- An upright of a sliding glass panel's frame, with a handle or finger pull screwed to it.
- Datum: the panel's outer edge and its mid-height. The panel is 1,338 mm high.
- Pane: 4 mm glass in a soft channel, which needs a groove 9 mm wide and 12 mm deep. The groove opens 36 mm from the outer edge.
- Rails: 36 x 12 mm, mitred to this piece. Their screw ports lie 7 mm from the panel's top and bottom and end 2 mm inside the outer edge. One #6 screw enters each.
- Handle screw: M5, from face to face, 54 mm below mid-height and 20 mm from the outer edge. It clamps with about 800 N.
- Load: 200 N down through each corner; 100 N on the handle.
- When shut, the outer edge enters a soft grip made for a thickness of 12 mm.
- The piece is used at left and right edges. Wet room; 60,000 a year.

Constant section, length and corrosion all point to extruded 6063 aluminium, mitred, drilled in a jig and anodised. The section is 36 x 12 mm with 1.5 mm faces.

The outer edge is closed by a back 2 mm thick, which fills the space up to the rails' ports. The corner screws pull these ports flat against it through 3.8 mm holes. At 200 N a screw bears on the hole with about 200 / (3.5 x 2) = 29 MPa.

The handle's screw would otherwise squeeze two thin faces over a hollow. Two webs, each 2.5 mm thick and 3 mm apart, join the faces on either side of its axis and take the 800 N. The inner web is also the floor of the glass groove. The 5.5 mm hole stops 1.25 mm short of the groove, so the screw stays clear of the glass. It goes through both faces, so the same piece fits either edge of the panel.

CAD program (CadQuery, mm):

```python
"""Bar stile, lying along x: mid-height at x = 0, top toward +x, the panel's outer edge at y = 0."""

import cadquery as cq

HEIGHT = 1420
WALL, EDGE_R = 1.5, 0.4  # of the aluminium sections, where no other thickness is named
HEADER_H = 76
TROUGH_Z = 29
HEADER_Z = HEIGHT - HEADER_H
NO6_HOLE = 3.8
PANEL_H, FRAME_W = 1338, 36
FRAME_T = 12
CHANNEL = 12
PORT_V = 7
BACK_T, CHASE_W, CHASE_WEB = 2, 3, 2.5  # a stile's back, and the two webs between which the bar's or pull's screw runs
CHASE_V = FRAME_W - CHANNEL - CHASE_WEB - CHASE_W / 2
AXLE_UP = 26
TYRE_D = 22
AXLE_Z = HEADER_Z + TROUGH_Z + TYRE_D / 2
PANEL_Z = AXLE_Z - AXLE_UP - PANEL_H / 2
BAR_Z = 635
BAR_HOLE = 5.5
HOLE_X = BAR_Z - PANEL_Z  # along a stile


def glass_channel(length):
    """Two faces and the web that the gasket seats on."""
    end = cq.Workplane("YZ", origin=(-length / 2, 0, 0))
    faces = (
        end.center(FRAME_W / 2, 0)
        .rarray(1, FRAME_T - WALL, 1, 2)
        .rect(FRAME_W, WALL)
        .extrude(length)
    )
    web = (
        cq.Workplane("YZ", origin=(-length / 2, 0, 0))
        .center(FRAME_W - CHANNEL - WALL / 2, 0)
        .rect(WALL, FRAME_T)
        .extrude(length)
    )
    return faces.union(web)


def stile_section(length):
    back = (
        cq.Workplane("YZ", origin=(-length / 2, 0, 0))
        .center(BACK_T / 2, 0)
        .rect(BACK_T, FRAME_T)
        .extrude(length)
    )
    chase = (
        cq.Workplane("YZ", origin=(-length / 2, 0, 0))
        .center(CHASE_V, 0)
        .rarray(CHASE_W + CHASE_WEB, 1, 2, 1)
        .rect(CHASE_WEB, FRAME_T)
        .extrude(length)
    )
    return (
        glass_channel(length)
        .union(back)
        .union(chase)
        .edges("|X")
        .filter(lambda e: e.Center().y < FRAME_W - CHANNEL - WALL or e.Center().y > FRAME_W - WALL)
        .fillet(EDGE_R)
    )


def mitred(member, length):
    plan = (
        cq.Workplane("XY", origin=(0, 0, -FRAME_T))
        .polyline([
            (-length / 2, 0),
            (length / 2, 0),
            (length / 2 - FRAME_W, FRAME_W),
            (-length / 2 + FRAME_W, FRAME_W),
        ])
        .close()
        .extrude(2 * FRAME_T)
    )
    return member.intersect(plan)


def make_plain_stile():
    ports = (
        cq.Workplane("XZ")
        .rarray(PANEL_H - 2 * PORT_V, 1, 2, 1)
        .circle(NO6_HOLE / 2)
        .extrude(-2 * BACK_T)
    )
    return mitred(stile_section(PANEL_H), PANEL_H).cut(ports)


bar_hole = (
    cq.Workplane("XY", origin=(HOLE_X, CHASE_V, -FRAME_T))
    .circle(BAR_HOLE / 2)
    .extrude(2 * FRAME_T)
)

result = make_plain_stile().cut(bar_hole)
```
